Each row of three suction cups on a panel lifter gets its vacuum through one distributor on the row's crossbar.
- It sits against the upright side of a 30 x 30 x 2 mm steel tube, in a gap 126 mm long between two cup rails.
- The supply comes in square to the bar, through a quick coupling with an R1/4 taper thread 8 mm long.
- Three 8 mm hoses leave through R1/8 fittings with taper threads 6 mm long: one to a cup on the left, one to a cup on the right, and one that has to cross over to the far cup.
- A straight hose fitting stands out 22 mm.
- Vacuum to -0.72 bar, with damp and dusty air inside.
- It is removable for cleaning.
- We need 160 a year.

Four threads must meet in one airtight piece. A block of 6061 sawn from flat bar needs only drilling and tapping in a jig, then anodising against the damp.

It is 50 mm long, so with a fitting at each end it takes 94 of the 126 mm. Its height of 30 mm matches the bar, and it stands out 25 mm. One gallery runs from end to end and is tapped G1/8 at both, for the left and right cups. The G1/4 inlet meets it from the front, and the third G1/8 port from above, where an elbow can send its hose over to the far cup.

Two 6.6 mm holes, 34 mm apart, pass M5 studs welded to the bar, so the thin tube is never drilled. They lie 9 mm below the middle, and the gallery 3 mm above it. That keeps nearly 4 mm of metal between stud holes and threads.

CAD program (FreeCAD, mm):

```python
"""Manifold. One G1/4 inlet, and a G1/8 outlet for each cup of the row."""

import math
import FreeCAD as App
import Part
from FreeCAD import Vector

M6 = (6, 1)
G18, G14 = (9.728, 0.907), (13.157, 1.337)  # ISO 228 pipe threads G1/8 and G1/4
TAP_DRILL = {G18: 8.8, G14: 11.8}
CLEAR = {M6: 6.6}
DRILL_POINT = 118
BAR = 30
MANIFOLD_L = 50
MANIFOLD_W = 25
GALLERY_OUT, GALLERY_UP, MANIFOLD_STUD_X, MANIFOLD_STUD_DOWN = 10, 3, 17, 9
X, Y, Z = Vector(1, 0, 0), Vector(0, 1, 0), Vector(0, 0, 1)


def half_section(at, along, *points):
    """An outline of (radius, depth) to revolve about the axis of a hole."""
    out = X if along.z else Z * -1
    corners = [at + out * r + along * depth for r, depth in points]
    return Part.Face(Part.makePolygon(corners + corners[:1]))


def hole(at, along, d, depth):
    """A drilled hole; depth is that of its full diameter."""
    return {"at": Vector(*at), "along": along, "d": d, "depth": depth, "thread": None}


def tapped(at, along, thread, thread_depth, depth):
    return {**hole(at, along, TAP_DRILL[thread], depth), "thread": thread, "thread_depth": thread_depth}


def point_length(d):
    return d / 2 / math.tan(math.radians(DRILL_POINT / 2))


def drill(body, holes):
    for h in holes:
        r = h["d"] / 2
        side = [(r, 0)]
        if h["thread"]:
            side = [(h["thread"][0] / 2, 0), (h["thread"][0] / 2, h["thread_depth"]), (r, h["thread_depth"])]
        outline = half_section(h["at"], h["along"],
                               (0, 0), *side, (r, h["depth"]), (0, h["depth"] + point_length(h["d"])))
        body = body.cut(outline.revolve(h["at"], h["along"], 360)).removeSplitter()
    return body


MANIFOLD_HOLES = [tapped((-MANIFOLD_L / 2, GALLERY_OUT, GALLERY_UP), X, G18, 8, MANIFOLD_L / 2),
                  tapped((MANIFOLD_L / 2, GALLERY_OUT, GALLERY_UP), X * -1, G18, 8, MANIFOLD_L / 2),
                  tapped((0, MANIFOLD_W, GALLERY_UP), Y * -1, G14, 9, 13),
                  tapped((0, GALLERY_OUT, BAR / 2), Z * -1, G18, 7, BAR / 2 - GALLERY_UP - 1),
                  *[hole((s * MANIFOLD_STUD_X, MANIFOLD_W, -MANIFOLD_STUD_DOWN), Y * -1, CLEAR[M6], MANIFOLD_W + 1) for s in (-1, 1)]]

manifold = Part.makeBox(MANIFOLD_L, MANIFOLD_W, BAR, Vector(-MANIFOLD_L / 2, 0, -BAR / 2))
manifold = drill(manifold, MANIFOLD_HOLES)

result = manifold
Part.show(result)
```
